Two pins carry the front door of a benchtop pipetting workstation, one at each upper corner. The door swings through 90 degrees several times a day.

Each pin is fixed in a door arm, a 10 mm aluminium plate with an M6 thread right through it, and turns in a bush in the frame. Measured outwards from the arm's outer face, the bush runs from 0.5 to 17.5 mm. Its bore is 10 mm, with a soft PTFE lining. Behind it the hole is 12 mm wide as far as the cabinet's side plate, at 30.5 mm. The pin is fixed in the arm before the arm is brought to the frame.

In the worst case a gas strut pushes with 150 N, 5 degrees below level. A 17 N share of the door's weight and 120 N from someone leaning on the handle act downwards. Together that is about 210 N across the pin.

The door is wiped with 70% ethanol. Annual quantity: 400.

The pin needs a smooth journal for the lined bush and a firm seat on the arm. I turn it from 303 stainless, which machines well and doesn't rust when wiped, and grind the journal to 9.95 mm for 0.05 mm of play in the bore.

An M6 end, 10 mm long, fills the arm's thread. A relief behind it lets the shoulder pull up flat on the arm. The relief, 4.6 mm in diameter, is the weakest section. With the load in the middle of the bush, 9 mm out, the pin tips about its shoulder's edge and pulls there with 210 x 9 / 5 = 378 N. That is 23 MPa on top of the thread's preload.

The journal is 29 mm long, though the bush ends at 17.5 mm. The extra length holds a 3 mm cross hole at 25 mm, for the bar that tightens the pin; there its edges can't scrape the lining as the door swings. The end's 0.5 mm chamfer leads it into the bush. The end is 1.5 mm off the side plate while the door hangs centred. The arm can shift 0.5 mm before it meets the bush, and 1 mm stays free even then; a 30 mm journal would touch the plate there and could rub.

The part in FreeCAD (millimetres):

```python
"""Pivot pin."""

import math
import FreeCAD as App
import Part
from FreeCAD import Vector

ARM_T = 10
Y = Vector(0, 1, 0)
Z = Vector(0, 0, 1)


COARSE = {3: 0.5, 4: 0.7, 5: 0.8, 6: 1, 8: 1.25}
STUDS = {  # turned pieces with a threaded end: its size, its length along z, and what it screws into
    "Piston": (3, 6, "Piston bar"), "Push rod": (3, -6, "Ejector"), "Guide post": (5, -8, "Cylinder block"), "Nozzle": (4, 6, "Cylinder block"),
    "Pivot pin": (6, -ARM_T, "Door arm"), "Lever pin": (6, -ARM_T, "Door arm"), "Anchor pin": (6, -11, "Anchor nut"), "Idler pin": (5, -11, "Idler nut"),
}


def turn(*points):
    """Revolves (diameter, z) points about z."""
    profile = [Vector(d / 2, 0, z) for d, z in points]
    face = Part.Face(Part.makePolygon(profile + profile[:1]))
    return face.revolve(Vector(0, 0, 0), Z, 360)


def stud(name):
    """Profile of a threaded end from its shoulder at z = 0, with relief and chamfer."""
    m, length, _ = STUDS[name]
    way, root, relief = math.copysign(1, length), round(m - 1.4 * COARSE[m], 1), 1 if m < 4 else 1.5
    return [(root, 0), (root, way * relief), (m, way * relief), (m, length - way * 0.5), (m - 1, length), (0, length)]


def tommy_hole(z, d=3):
    """Takes the bar by which a round piece is tightened."""
    return Part.makeCylinder(d / 2, 12, Vector(0, 6, z), -Y)


pin = turn((0, 29), (8.95, 29), (9.95, 28.5), (9.95, 0), *stud("Pivot pin"))
pin = pin.cut(tommy_hole(25))

result = pin
Part.show(result)
```
